A belt platform hangs in front of a machine's wall on a moving steel bar. We need the distance piece that carries it clear of the wall.

At the rear it bears on a flat 1.5 mm cover plate, which lies on the bar's end. That end is 20 mm wide and 70 mm high and has two M8 threads, one above the other, 23 mm above and below its centre. At the front it meets a flat slotted plate, 47.5 mm from the cover plate. Two M8 bolts run from the front through everything into the bar.

The platform loads it with up to 100 N downward, 110 mm in front of its front face, and moves up and down 100 times a minute. It must not let the platform nod. Dough, flour and wash water reach it. One a machine, 150 a year.

Nodding is the risk here, not strength. The load's moment at the rear face is 100 N × 157.5 mm = 16 N m, about 1 MPa in a solid section of 20 × 70 mm. What counts is a tall, flat seat at each end, clamped by both bolts.

So the piece is a solid block with the bar's own section, 20 by 70 mm, and 47.5 mm long. It backs the cover plate over the bar's whole end. Two separate tubes would give smaller seats, and crevices between them that hold dough.

It is sawn from bright flat bar in 304 stainless, which stands the washing and comes with smooth sides. A saw leaves the ends too rough and out of square for the seats, so it is cut a little long and both ends are milled flat and parallel, to 47.5 mm. Two 9 mm holes, 46 mm apart, are drilled lengthwise in a jig. They clear the M8 bolts and leave 5.5 mm of steel on either side.

The part in CadQuery (millimetres):

```python
"""Lift spacer."""

import cadquery as cq

CLEAR = {4: 4.5, 5: 5.5, 6: 6.6, 8: 9, 10: 11, 12: 13}
SKIN = 1.5
BAR_T = 20
UPRIGHT_Y = -50
UPRIGHT_SCREWS = (465, 511)
TABLE_BAR_Z = sum(UPRIGHT_SCREWS) / 2
TABLE_BAR_H = 70
LIFT_SHIELD_Y = -1

length = LIFT_SHIELD_Y - SKIN - UPRIGHT_Y
bar = (
    cq.Workplane("XY")
    .box(BAR_T, length, TABLE_BAR_H, centered=(True, False, True))
    .faces("<Y")
    .workplane(origin=(0, 0, 0))
    .pushPoints([(0, z - TABLE_BAR_Z) for z in UPRIGHT_SCREWS])
    .hole(CLEAR[8])
)

result = bar
```
